A long welded box under a robot's beam gets twisted by 5.5 kN m, and its two side walls must not shift against each other. Please design the cross plate that ties them. Three go into each robot, so 180 a year, all alike.

Measure z downwards from the beam's underside. The side walls are 8 mm steel with inner faces 318 mm apart. The plates stand at three places along the box, where the sloping floor lies 243 mm below the beam at the shallowest. The plate is welded to the side walls only. Take the twist as shared equally by the three. Inside the box it is dry, and painted where paint reaches.

Three identical plates must suit a box whose depth changes, so the shallowest place decides: 230 mm high leaves 13 mm above the floor there. The width is the full 318 mm between the walls, for a fillet weld down each side.

It is laser-cut from 8 mm S235, the same plate as the walls, so the welds join equal thicknesses.

An opening of 190 x 120 mm takes out 1.3 kg and leaves strips 55 mm high above and below. They are the weakest place. The twist pushes one wall up and the other down with 5.5/0.326 = 16.9 kN, or 5.6 kN a plate. Each strip takes half, bending over half its length: 2,800 x 95/(8 x 55²/6) = 66 MPa. Corner radii of 40 mm keep the stress from peaking where the strips meet the sides.

The model, in CadQuery:

```python
"""Diaphragm. z = 0 is the beam's underside and z points up, so the brief's depths are negative here."""

import cadquery as cq

WEB_T = 8
WEB_IN = 159

web = cq.Workplane("YZ", origin=(0, 0, -115)).rect(2 * WEB_IN, 230).extrude(WEB_T / 2, both=True)
opening = (
    cq.Workplane("YZ", origin=(0, 0, -115))
    .rect(190, 120)
    .extrude(WEB_T / 2, both=True)
    .edges("|X")
    .fillet(40)
)

result = web.cut(opening)
```
